Cables climb through the middle of a robot's waist, where a hollow reducer input spins round them at up to 730 rpm. Please design the liner that keeps them apart and keeps grease off the cables.

Datum is the top of the turret's deck, on the waist axis, counting down. The liner hangs from the deck, which is 22 thick there and bored 90 H7. It turns with the turret, at 100°/s at most. The spinning bore is 94 across, from 37 to 222 down. A lip seal for an 85 shaft stands still between 231 and 243 down, and the cable room begins below it. A rubber cable plug, made for a 76.2 bore, goes in from the top, 30 deep. The only loads are seal friction and the cables' rubbing. Quantity: 60 a year.

Two bores settle the wall: the plug wants 76.2 inside, and the spinning part leaves 94 outside. I turn the liner from C45 tube and leave the bore as drawn, since only rubber and cables touch it.

- The top 22 mm is 90.1 across and pressed into the deck. A collar of 100, 5 high, sets the depth. With only seal friction to hold, no screws are needed.
- The middle is 87 across, which leaves 3.5 mm all round to the spinning bore.
- The lower 36 mm is 85 across, hardened and ground, because the lip rubs one band for the machine's life. The wall there is 4.4 mm.
- The liner ends 254 mm down, 11 past the seal. A chamfer at that end has to open the lip as the turret is lowered. It is 6 long and leaves the end 80.5 across, 4.5 under the shaft size, which is what a seal for an 85 shaft wants. A slim one that left 83.4 would give only 1.6: the end could fold the lip or throw off its spring, out of sight, and grease would then reach the cables. The chamfer's edges are rounded, and it starts 248 down, 4.8 clear of the seal with its rounding.
- The chamfer forgives 2.25 off centre at most, and the spinning bore lets the liner stray 3.5. So the turret comes down on two long M16 studs, set in the reducer's threads for its screws; in the turret's 17.5 holes they hold it within 0.75. Screws then take their place.
- The bore's top edge is bevelled for the plug.

The part in OpenSCAD (millimetres):

```openscad
// Waist sleeve.

$fn = 180;

TIGHT = 0.1;  // added to a sleeve that is pressed in
WAIST_SEAL = [85, 110, 12];
SEAL_TRACK = 36;  // length of a cable liner's ground end
WAIST_LEAD = [80.5, 6];  // chamfer that opens the seal's lip: diameter at the liner's end, and length
PAN_Z = 200;
DECK_Z = 442;
WAIST_SLEEVE_D = 90;
TRANSIT = [35, 76.2, 30];  // bore, seat and depth of the rubber plug that seals the cables into the sleeve

function xy(p) = [p[0], p[1]];
function unit(v) = v / norm(v);

// Points of an arc that rounds corner p, between its neighbours a and b.
function rounded(a, p, b, radius, steps = 12) =
    let (
        u = unit(a - p),
        v = unit(b - p),
        half = acos(u * v) / 2,
        centre = p + unit(u + v) * radius / sin(half),
        start = p + u * radius / tan(half) - centre,
        from = atan2(start[1], start[0]),
        sweep = sign(cross(v, u)) * (180 - 2 * half)
    )
    [for (i = [0:steps])
        let (angle = from + sweep * i / steps)
        centre + radius * [cos(angle), sin(angle)]];

// A polygon; a third number rounds that corner.
module outline(points) {
    n = len(points);
    polygon([
        for (i = [0:n - 1])
            let (p = points[i])
            each len(p) > 2
                ? rounded(xy(points[(i + n - 1) % n]), xy(p), xy(points[(i + 1) % n]), p[2])
                : [p]
    ]);
}

// A liner that keeps cables off a reducer's input: pressed in over grip, under its collar.
// A lip seal runs on its hardened and ground end.
function sleeve_profile(bore, shank, seat, collar, grip, length, lead) =
    let (r = bore / 2, s = (seat + TIGHT) / 2)
    [
        [r + 1.5, -length],
        [lead[0] / 2, -length, 0.5],
        [shank / 2, lead[1] - length, 1],
        [shank / 2, SEAL_TRACK - length],
        [shank / 2 + 1, SEAL_TRACK - length],
        [shank / 2 + 1, -grip - 8],
        [s, -grip],
        [s, 0],
        [collar / 2, 0],
        [collar / 2, 4],
        [collar / 2 - 1, 5],
        [r + 2, 5],
        [r, 3],
        [r, 1.5 - length]
    ];

WAIST_SLEEVE = sleeve_profile(TRANSIT[1], WAIST_SEAL[0], WAIST_SLEEVE_D, 100, 22, DECK_Z - PAN_Z + 12, WAIST_LEAD);

rotate_extrude()
    outline(WAIST_SLEEVE);
```
